An underwater vehicle has its cable plugs on the flat stern of a round hull, and they need a guard against quay edges and other gear. Measure from the rear face of the hull's rim. The rim is 170 mm outside and has a recess of 128 mm, 3 deep. It has six M4 threads, 7.5 deep, at a radius of 68, the first two 30 degrees either side of top and the rest every 60. The cable plugs, 13 mm thick and 31 apart, stand 17 behind the rim face and the tether's socket 21, and they reach 54 from the axis; fingers must get at them. A lifting eye on the axis stands 33 behind the face and needs room for a shackle. Five cables, 5 and 7 mm thick, come from under the hull, within 22 mm either side of the centreline, and turn in to the plugs in loops that reach 44 behind the rim face. The vehicle weighs 13.9 kg and may back into things at 0.5 m/s, in salt water. We need 100 a year.

The guard has to take knocks of about 1.7 J (0.5 x 13.9 x 0.25) and live in salt water, so I turn it from HDPE, which gives under a knock and doesn't corrode.

It stands 46 mm behind the rim, 2 more than the cables' loops, 25 more than the tether's socket and 29 more than the plugs, and is flush with the 170 mm hull. The 122 mm bore leaves 7 mm beside the outermost plug and the middle open for the eye. That 7 mm is too tight for a finger, but the 18 mm between neighbouring plugs lets fingers grip each one by its sides. Behind the screw seats the ring widens to 156 mm, so a hand can reach in to them. A 127.7 mm spigot, 2.7 long, centres it in the recess, so the screws only hold it down.

The screw seats lie 27 mm below the rear edge. A washer and an M4 head take 4.8, so no head stands proud. At the bottom a 46 mm notch lets the cables in. It stops 5 mm short of the rim face, and that sill keeps the ring closed.

The cables set the height of the outer lip. A guard 25 mm high clears the plugs and the tether's socket, but the loops stand 19 mm past it, so a wall nips them first and wrenches the plugs.

The model, in FreeCAD:

```python
"""Stern cap. A guard ring round the plugs. z runs aft, with the rim's rear face at z = 308; x points up."""

import FreeCAD as App
import Part
from FreeCAD import Vector
from math import cos, radians, sin

HULL_D = 170
HULL_SCREW_ANGLES = range(0, 360, 60)
BAND_END, STERN = 308, 354  # the lip ends 2 behind the cables' loops
BULKHEAD_BACK = 305
RECESS_D = 128
CAP_BORE, CAP_SCREW_R, CAP_SCREW_SEAT, CAP_NOTCH_W, CAP_NOTCH_SILL = 122, 68, 327, 46, 313
CLEARANCE = {2: 2.4, 2.5: 2.9, 3: 3.4, 4: 4.5, 5: 5.5, 6: 6.6, 8: 8.5}
UP, DOWN = Vector(0, 0, 1), Vector(0, 0, -1)


def polar(r, angle, z=0):
    return Vector(r * cos(radians(angle)), r * sin(radians(angle)), z)


def contour(*points):
    """A closed half section from (diameter, z) corners; a third number chamfers that corner. Gives (radius, z)."""
    out, flat = [], [Vector(p[0] / 2, 0, p[1]) for p in points]
    for k, p in enumerate(points):
        neighbours = (flat[k - 1], flat[(k + 1) % len(flat)])
        out += [flat[k] + (n - flat[k]).normalize() * p[2] for n in neighbours] if len(p) > 2 else [flat[k]]
    return [(v.x, v.z) for v in out]


def spin(profile):
    points = [Vector(r, 0, z) for r, z in profile]
    section = Part.Face(Part.makePolygon(points + points[:1]))
    return section.revolve(Vector(0, 0, 0), UP, 360)


def block(x0, x1, y0, y1, z0, z1):
    return Part.makeBox(x1 - x0, y1 - y0, z1 - z0, Vector(x0, y0, z0))


CAP_SCREWS = [polar(CAP_SCREW_R, a + 30) for a in HULL_SCREW_ANGLES]
STERN_CAP = contour((HULL_D, BAND_END, 0.5), (HULL_D, STERN, 1), (HULL_D - 14, STERN, 1), (HULL_D - 14, CAP_SCREW_SEAT), (CAP_BORE, CAP_SCREW_SEAT, 1),
                    (CAP_BORE, BULKHEAD_BACK + 0.3), (RECESS_D - 0.3, BULKHEAD_BACK + 0.3, 0.5), (RECESS_D - 0.3, BAND_END))
CAP_SCREW_HOLES = [Part.makeCylinder(CLEARANCE[4] / 2, CAP_SCREW_SEAT - BAND_END + 2, p + UP * (CAP_SCREW_SEAT + 1), DOWN) for p in CAP_SCREWS]

part = spin(STERN_CAP)
part = part.cut(block(-HULL_D, 0, -CAP_NOTCH_W / 2, CAP_NOTCH_W / 2, CAP_NOTCH_SILL, STERN + 1))  # way for the cables
part = part.cut(CAP_SCREW_HOLES)

result = part
Part.show(result)
```
